One end wall closes a welded tank of 49% hydrofluoric acid and alcohol at 20 to 25 °C, filled to 860 mm over the floor. Sideways from the tank's middle, the side walls meet its inner face at ±210 to ±220; the tank's floor lies at 590, and a shut lid rests on the top edge at 905. An electrode holder with a spigot of 228 is welded in at (0, 735), flush inside, and a rod guide with a spigot of 32 at (−111.5, 634.6), which can pull with 225 N. Under the shut lid, 800 L/min of air must enter through this wall at less than 6 m/s, above a flange whose top is at 890. Yearly need: 12.

Acid of this strength leaves few sheet materials that can also be welded. PVDF is one.

The wall is 10 mm sheet, 440 wide and 315 high, so it covers the ends of the side walls and stands on the floor. The liquid presses with only 270 mm of head, 2.6 kPa. The 10 mm serves the welds round the two spigots. Between their holes, whose centres are 150 apart, 150 − 114 − 16 = 20 mm of sheet remains.

For the air I cut a notch in the top edge, 300 wide and 10 deep. It passes 0.0133 m³/s at 4.4 m/s, and its bottom at 895 stays above the flange and 35 over the liquid. The router cuts outline, notch and both holes together, which keeps electrode and rod in line.

CAD program (FreeCAD, mm):

```python
"""Bath rear end."""

import math

import FreeCAD as App
import Part
from FreeCAD import Vector

PX = Vector(1, 0, 0)


def span(middle, size):
    return middle - size / 2, middle + size / 2


SHEET = 10
CHEEK_Z = (-145, -83)
DIP_Z = 735
TANK_Y = span(0, 440)
TANK_Z = (DIP_Z + CHEEK_Z[0], 905)
SWEEP_NOTCH = (300, 10)
HOLDER_SPIGOT = 228
ROD_REACH = 150
ROD_ANGLE = -42
ROD_AT = (
    ROD_REACH * math.cos(math.radians(ROD_ANGLE)),
    ROD_REACH * math.sin(math.radians(ROD_ANGLE)),
)
BOSS_SPIGOT = 32


def flat(x, y, z):
    """A plain plate or bar."""
    return Part.makeBox(x[1] - x[0], y[1] - y[0], z[1] - z[0], Vector(x[0], y[0], z[0]))


def rounded(x, y, z, radius):
    """A block with its edges along X rounded."""
    block = flat(x, y, z)
    edges = [e for e in block.Edges if e.BoundBox.XLength > (x[1] - x[0]) / 2]
    return block.makeFillet(radius, edges)


def make_tank_end():
    return flat(span(0, SHEET), TANK_Y, TANK_Z)


def make_bath_end():
    holder = Part.makeCylinder(HOLDER_SPIGOT / 2, SHEET, Vector(-SHEET / 2, 0, DIP_Z), PX)
    notch = rounded(span(0, SHEET), span(0, SWEEP_NOTCH[0]), span(TANK_Z[1], 2 * SWEEP_NOTCH[1]), 6)
    return make_tank_end().cut(holder).cut(notch)


boss = Part.makeCylinder(
    BOSS_SPIGOT / 2, SHEET, Vector(-SHEET / 2, -ROD_AT[0], DIP_Z + ROD_AT[1]), PX
)

result = make_bath_end().cut(boss)
Part.show(result)
```
